A motor's rotor core is 64 mm across and carries magnets 2.5 mm thick on its outside. I need a plate to close each end; both ends use the same piece. Datum: the end of the core, heights outward.

The shaft seat is 30.04 mm. At one end a shaft collar, 34 mm across, stands at 6 mm, and the plate must pass the pressing force between collar and core.

A glass band 0.3 mm thick is wound wet over the magnets and runs on to 7 mm past the core. The plate supports its edge. A steel ring, 0.5 mm thick and 4 mm long, is then shrunk over that edge, and its flange lies on the plate's end. Nothing may stand outside the band's 69.6 mm over the magnets.

The plate must not short-circuit the magnets, and the rotor needs somewhere to take balancing putty. It turns at 3,000 rpm. Make 40,000 a year.

Steel would lead flux from pole to pole, so the plate is aluminium, A380. At 40,000 a year I die-cast the dished shape and turn only rim, bore and face.

A 3 mm web covers the magnets' ends. The hub is 37 mm across and 6 mm high, so it bears on the shaft's collar and passes the press force straight to the core. Its 30 mm bore is 0.04 mm tight on the seat.

The outside starts at 69 mm, level with the magnets, and slopes down to a rim of 67.4 mm. With the band and the steel ring on it, the rim measures about 69 mm, still inside the 69.6 mm limit. The rim is 8 mm high: 7 for the band's edge and 1 to spare before the ring's flange.

Between hub and rim lies an open trough. It saves weight, and its outer wall holds the balancing putty against the spin.

The part in FreeCAD (millimetres):

```python
"""Rotor end plate."""

import FreeCAD as App
import Part
from FreeCAD import Vector

LEAD_IN = 0.5
SEAT_D = 30
CORE_D = 64
MAGNET_T = 2.5
ROTOR_D = CORE_D + 2 * MAGNET_T
PLATE_T, PLATE_HUB_D, PLATE_HUB_L, RIM_D, RIM_BORE_D, RIM_L = 3, 37, 6, 67.4, 62, 8


def half_section(points):
    """A profile of (radius, z) to revolve about z."""
    corners = [Vector(r, 0, z) for r, z in points]
    return Part.makePolygon(corners + corners[:1])


def plate_dish():
    """The cast hollow of a rotor end plate, between its rim and its hub; it takes the putty that balances the rotor."""
    return [(RIM_BORE_D / 2, RIM_L), (RIM_BORE_D / 2 - 0.5, PLATE_T), (PLATE_HUB_D / 2 + 0.3, PLATE_T), (PLATE_HUB_D / 2, PLATE_HUB_L)]


PLATE_RIM_CUT = [(RIM_D / 2 - LEAD_IN, RIM_L), (RIM_D / 2, RIM_L - LEAD_IN), (RIM_D / 2, PLATE_T + 0.5), (ROTOR_D / 2, PLATE_T - 1), (ROTOR_D / 2, 0)]
PLATE_BORE_CUT = [(SEAT_D / 2 + LEAD_IN, PLATE_HUB_L), (SEAT_D / 2, PLATE_HUB_L - LEAD_IN), (SEAT_D / 2, LEAD_IN), (SEAT_D / 2 + LEAD_IN, 0)]

profile = half_section([*plate_dish(), *PLATE_BORE_CUT, *PLATE_RIM_CUT[::-1]])
plate = Part.makeSolid(profile.revolve(Vector(0, 0, 0), Vector(0, 0, 1), 360))

# the two round edges of the dish's floor
floor_edges = [e for e in plate.Edges if isinstance(e.Curve, Part.Circle) and abs(e.Curve.Center.z - PLATE_T) < 1e-4]
plate = plate.makeFillet(1, floor_edges)

result = plate
Part.show(result)
```
